A driving reception robot stands on castors. When someone pushes it, this part must meet the floor before the robot falls. One sits on each of its four sides.

Datum: x outward from the robot's axis, y sideways, z up from the floor.
- Hangs under a steel base plate whose underside is at z = 65, with M6 threads at x = 213, y = ±106.
- Reaches as far out as it can within a radius of 298.
- Nearest castors swivel about x = 178, y = ±150 at front and rear, and about x = 150, y = ±178 at the sides. They sweep a radius of 49.
- The castors touch the floor at x = 155. The robot must enter a 5 degree ramp and cross a 10 mm sill without this part touching.
- Carries rails on its top by M5 screws at x = 252, y = ±60, and M8 sensors that look down at x = 246, y = ±122.
- Load: the whole robot with its parcel, 520 N upward at the rim.
- Indoors; 400 a year.

The part must be low, far out and strong, yet leave the castors their sweep. One piece of 4 mm S235, laser-cut and bent, does this: a flat segment at the rim and two legs that crank up and inward to the base plate.

The rim follows a radius of 295. Its underside is at 16, because a 5° ramp rises (295 − 155) × tan 5° = 12 mm under it.

The legs are 36 wide and centred on the screws at y = ±106, so their webs at x = 231 pass outside the castors. The worst bending is where the leg's flange leaves the plate, at x = 225: 520 N × 70 mm = 36 N m. Two legs have 2 × 36 × 4² / 6 = 192 mm³, which gives 190 MPa against a yield of 235. A push straight over one leg has a lever of only 50 mm, but that leg may take it all: 520 × 50 / 96 = 270 MPa. Its surface can then yield a little, though the leg doesn't fold. I accept that for a rare push.

The rail threads are tapped straight into the 4 mm sheet, and so are the M8 x 1 threads for the sensors, which a nut locks. All four sides use the same piece.

The part in CadQuery (millimetres):

```python
"""Skid. A segment on two cranked legs; x points outward, and the origin is on the floor, on the body's axis."""

import math

import cadquery as cq
from cadquery.selectors import NearestToPointSelector

CASTOR_H = 65
SKID_R, SKID_Z, SKID_CHORD, SKID_W, SKID_CORNER = 295, 16, 239, 320, 3
SKID_WEB, SKID_LEG_W, SKID_LEG_END, SKID_SCREW = 231, 36, 203, (213, 106)
SKID_TAPPED = (252, 60)  # M5 threads, for what it carries on its top
CLIFF_AT = (246, 122)
SKID_T = 4
CARRIER_BEND = 4
SENSOR_D = 8
CLEAR = {3: 3.4, 4: 4.5, 5: 5.5, 6: 6.6}
CLIFF_HOLES = [(CLIFF_AT[0], s * CLIFF_AT[1]) for s in (-1, 1)]
SKID_TAPS = [(SKID_TAPPED[0], s * SKID_TAPPED[1]) for s in (-1, 1)]

t = SKID_T
low, high = SKID_Z + t, CASTOR_H - t  # inner faces of the foot and the top flange
back, front = SKID_WEB - t / 2, SKID_WEB + t / 2
crank = [
    (SKID_CHORD + t, SKID_Z),
    (back, SKID_Z),
    (back, high),
    (SKID_LEG_END, high),
    (SKID_LEG_END, CASTOR_H),
    (front, CASTOR_H),
    (front, low),
    (SKID_CHORD + t, low),
]
leg = (
    cq.Workplane("XZ")
    .polyline(crank)
    .close()
    .extrude(SKID_LEG_W / 2, both=True)
    .edges(NearestToPointSelector((back, 0, high)) + NearestToPointSelector((front, 0, low)))
    .fillet(CARRIER_BEND)
    .edges(NearestToPointSelector((back, 0, SKID_Z)) + NearestToPointSelector((front, 0, CASTOR_H)))
    .fillet(CARRIER_BEND + t)
)

arc_end = math.sqrt(SKID_R**2 - (SKID_W / 2) ** 2)
segment = (
    cq.Workplane("XY", origin=(0, 0, SKID_Z))
    .moveTo(SKID_CHORD, -SKID_W / 2)
    .lineTo(arc_end, -SKID_W / 2)
    .threePointArc((SKID_R, 0), (arc_end, SKID_W / 2))
    .lineTo(SKID_CHORD, SKID_W / 2)
    .close()
    .extrude(t)
    .edges("|Z")
    .fillet(SKID_CORNER)
    .faces(">Z")
    .workplane(origin=(0, 0, 0))
    .pushPoints(SKID_TAPS)
    .hole(5)
)

result = (
    segment
    .union(leg.translate((0, -SKID_SCREW[1], 0)))
    .union(leg.translate((0, SKID_SCREW[1], 0)))
    .faces(">Z")
    .workplane(origin=(0, 0, 0))
    .pushPoints(CLIFF_HOLES)
    .hole(SENSOR_D)
    .faces(">Z")
    .workplane(origin=(0, 0, 0))
    .pushPoints([(SKID_SCREW[0], s * SKID_SCREW[1]) for s in (-1, 1)])
    .hole(CLEAR[6], t)
)
```
